A servo motor's stator core is built from twelve separate teeth, so that each can be wound in the open before they close into a ring. Design the sheet from which the teeth are stacked.
- Ring: 55.09 mm across when closed, squeezed by a 55 mm housing bore; neighbours must line up by themselves.
- Rotor: 32 mm across, ten poles, 0.5 mm running gap, 0.8 T peak in the gap.
- Speed: up to 5000 rpm, so the field reaches 417 Hz.
- Stack: 40.6 mm long.
- Coil: as much 0.65 mm wire as possible on each tooth, held from sliding inward.
- End insulators: each has an oblong peg 2.1 mm across the tooth and 0.9 mm along it, 26 mm from the axis.
- Quantity: 60,000 motors a year.

At 417 Hz eddy currents set the sheet, so I take 0.35 mm M270-35A, insulated on both faces. The stack takes 116 sheets a tooth, over 83 million a year. Cut singly, that is about 350 strokes a minute through 4000 hours, too fast for a compound die, which has to lift each sheet back out. So a carbide progressive die cuts four abreast, at about 90 strokes a minute: it pierces the peg slots, then blanks each whole outline in one stage and drops the sheets through.

A tooth collects 0.8 × 16.25 × 2 sin 75°/5 = 5.0 T·mm of flux. At 3.6 mm wide it runs at 1.4 T, which leaves some reserve for peak current. The yoke carries half of that. At the joints it is 2 mm thick and runs at 1.3 T; beside the 2.2 × 1 mm peg slot it reaches about 1.4 T. Everything left between tooth and yoke is room for wire.

The tooth's foot spreads until 2.2 mm remains to its neighbour. That holds the coil and evens out the field round the rotor.

One side edge has a small rounded tongue and the other a matching groove, centred at 26.55 mm radius. They line the teeth up as the housing squeezes the ring shut.

The part in CadQuery (millimetres):

```python
"""Stator lamination."""

from math import atan2, cos, degrees, hypot, radians, sin, sqrt
import cadquery as cq

FRAME = 60
HALF = FRAME / 2
SHRINK_FIT = 0.09
STATOR_D = 55
SLOTS = 12
SHEET_T = 0.35
SLOT_ANGLE = 360 / SLOTS
STATOR_BORE, TOOTH_W, TOOTH_NECK = 33, 3.6, 17.5
SLOT_BACK, SLOT_MOUTH, SLOT_LIP, SLOT_CORNER = 24.7, 2.2, 0.55, 0.3
TONGUE_R, TONGUE_H = 26.55, 0.45               # tongue and groove between neighbouring teeth
PEG_R = 26
PEG_SLOT = (2.2, 1)


def polar(r, angle):
    return r * cos(radians(angle)), r * sin(radians(angle))


def turn_by(point, angle):
    """A corner (x, y and its radius, if any) turned about the origin."""
    x, y, *rest = point
    return (*polar(hypot(x, y), degrees(atan2(y, x)) + angle), *rest)


def mirrored(points):
    return [(x, -y, *r) for x, y, *r in points[::-1]]


def shape(points, thickness):
    """A polygonal plate; corners with a third number are rounded."""
    plate = cq.Workplane("XY").polyline([p[:2] for p in points]).close().extrude(thickness)
    for x, y, *radius in points:
        if radius:
            corner = cq.selectors.NearestToPointSelector((x, y, thickness / 2))
            plate = plate.edges("|Z").edges(corner).fillet(radius[0])
    return plate


def by_slot(x, y, *radius):
    """A point at x along the middle of the slot on the tooth's +Y side, and y short of it."""
    return turn_by((x, -y, *radius), SLOT_ANGLE / 2)


CORE_R, JOINT_R, MOUTH_X = (STATOR_D + SHRINK_FIT) / 2, SLOT_BACK / cos(radians(SLOT_ANGLE / 2)), sqrt(STATOR_BORE ** 2 - SLOT_MOUTH ** 2) / 2
SHOE_BACK = by_slot(MOUTH_X + SLOT_LIP, SLOT_MOUTH / 2)
FLANK = [SHOE_BACK, (TOOTH_NECK, TOOTH_W / 2, SLOT_CORNER), (SLOT_BACK, TOOTH_W / 2, SLOT_CORNER)]
JOINT = [(JOINT_R, 0), (TONGUE_R - TONGUE_H, 0), (TONGUE_R, TONGUE_H, 0.3), (TONGUE_R + TONGUE_H, 0)]
TONGUE_SIDE = FLANK + [turn_by(p, SLOT_ANGLE / 2) for p in JOINT]            # from the shoe outward
GROOVE_SIDE = mirrored(FLANK)[::-1] + [turn_by(p, -SLOT_ANGLE / 2) for p in JOINT]


def tooth():
    inside = by_slot(MOUTH_X - 2, SLOT_MOUTH / 2)
    outline = [*mirrored([inside]), *GROOVE_SIDE, *[polar(HALF, way * SLOT_ANGLE / 2) for way in (-1, 1)], *TONGUE_SIDE[::-1], inside]
    ring = cq.Workplane("XY").circle(CORE_R).circle(STATOR_BORE / 2).extrude(SHEET_T)
    return shape(outline, SHEET_T).intersect(ring)


peg_slot = cq.Workplane("XY").pushPoints([(PEG_R, 0)]).slot2D(*PEG_SLOT, 90).extrude(SHEET_T)

result = tooth().cut(peg_slot)
```
